Design the bracket that carries a safety laser scanner low on the end of a robot's base. Measure from the base's vertical end face, the floor and the middle line.

The base offers four M6 threads, 42 mm either side of the middle at heights of 88 and 148 mm, and a 20 mm cable way at 100 mm. The scanner weighs 1.2 kg and is 120 mm wide. Its underside lies at 54 mm, with M5 threads 50 and 100 mm out, 30 mm either side. Its back is 18 mm from the end face. Its view to front and sides must stay free above 140 mm, and its flanks need guarding from passing pallets. Someone will step on it: allow 300 N at the outer end. Keep 40 mm off the floor. 100 a year.

One piece of 4 mm S235 does this with three bends: an upright against the base, a shelf under the scanner and a cheek on each side.

The step decides the thickness. 300 N acts 122 mm from the bend, 37 N m, and the 122 mm wide shelf sees 36,600 / (122 x 4² / 6) = 113 MPa, about half of yield.

The shelf is 130 mm long and 50 mm off the floor. The cheeks stand 130 mm apart, 5 mm clear of the scanner on each side, and end at 135 mm, below its view. Reliefs 4 mm wide at their ends keep the sheet from tearing in the bend. Holes of 7 mm on the M6 screws give some adjustment; the scanner's are 5.5 mm. A 20 mm hole continues the cable way. Laser cutting and a press brake need no tooling at this volume.

The model, in CadQuery:

```python
"""Scanner bracket. The origin lies on the base's end face and the middle line, under the shelf, 50 mm above the floor; x runs outward."""

import cadquery as cq

SCANNER_Z = 54
SCANNER_W = 120
BRACKET_T = 4
BRACKET_R = 4
SCANNER_PORT_Z, SCANNER_PORT_D, BRACKET_HOLE = 100, 20, 7
BRACKET_L, BRACKET_H, CHEEK_H, CHEEK_X = 130, 112, 85, (42, 104)
CLEAR = {3: 3.4, 4: 4.5, 5: 5.5, 6: 6.6, 8: 9, 12: 13.5}


def both(size):
    return -size, size


BRACKET_SCREWS = (both(42), (88, 148))  # y and z
SCANNER_SCREWS = ((50, 100), both(30))
BRACKET_W = SCANNER_W + 4 * BRACKET_T + 2
BRACKET_Z = SCANNER_Z - BRACKET_T

outer, shelf = BRACKET_R + BRACKET_T, BRACKET_W - 2 * (BRACKET_R + BRACKET_T)

# shelf and back plate, bent from one sheet
plate = (
    cq.Workplane("XZ")
    .moveTo(BRACKET_L, 0)
    .lineTo(outer, 0)
    .tangentArcPoint((0, outer), relative=False)
    .lineTo(0, BRACKET_H)
    .lineTo(BRACKET_T, BRACKET_H)
    .lineTo(BRACKET_T, outer)
    .tangentArcPoint((outer, BRACKET_T), relative=False)
    .lineTo(BRACKET_L, BRACKET_T)
    .close()
    .extrude(shelf / 2, both=True)
)

# cheeks, bent up from the shelf's sides
cheeks = (
    cq.Workplane("YZ", origin=(CHEEK_X[0], 0, 0))
    .moveTo(0, 0)
    .lineTo(shelf / 2, 0)
    .tangentArcPoint((BRACKET_W / 2, outer), relative=False)
    .lineTo(BRACKET_W / 2, CHEEK_H)
    .lineTo(BRACKET_W / 2 - BRACKET_T, CHEEK_H)
    .lineTo(BRACKET_W / 2 - BRACKET_T, outer)
    .tangentArcPoint((shelf / 2, BRACKET_T), relative=False)
    .lineTo(0, BRACKET_T)
    .close()
    .extrude(CHEEK_X[1] - CHEEK_X[0])
    .mirror("XZ", union=True)
)

reliefs = (
    cq.Workplane("XY")
    .pushPoints([(x, y) for x in (CHEEK_X[0] - BRACKET_T / 2, CHEEK_X[1] + BRACKET_T / 2) for y in both(shelf / 2)])
    .rect(BRACKET_T, 2 * BRACKET_T)
    .extrude(BRACKET_T)
)  # bend reliefs

scanner_holes = (
    cq.Workplane("XY")
    .pushPoints([(x, y) for x in SCANNER_SCREWS[0] for y in SCANNER_SCREWS[1]])
    .circle(CLEAR[5] / 2)
    .extrude(BRACKET_T)
)

port = cq.Workplane("YZ").center(0, SCANNER_PORT_Z - BRACKET_Z).circle(SCANNER_PORT_D / 2).extrude(BRACKET_T)

bracket_holes = (
    cq.Workplane("YZ")
    .pushPoints([(y, z - BRACKET_Z) for y in BRACKET_SCREWS[0] for z in BRACKET_SCREWS[1]])
    .circle(BRACKET_HOLE / 2)
    .extrude(BRACKET_T)
)

result = plate.union(cheeks).cut(reliefs).cut(scanner_holes).cut(port).cut(bracket_holes)
```
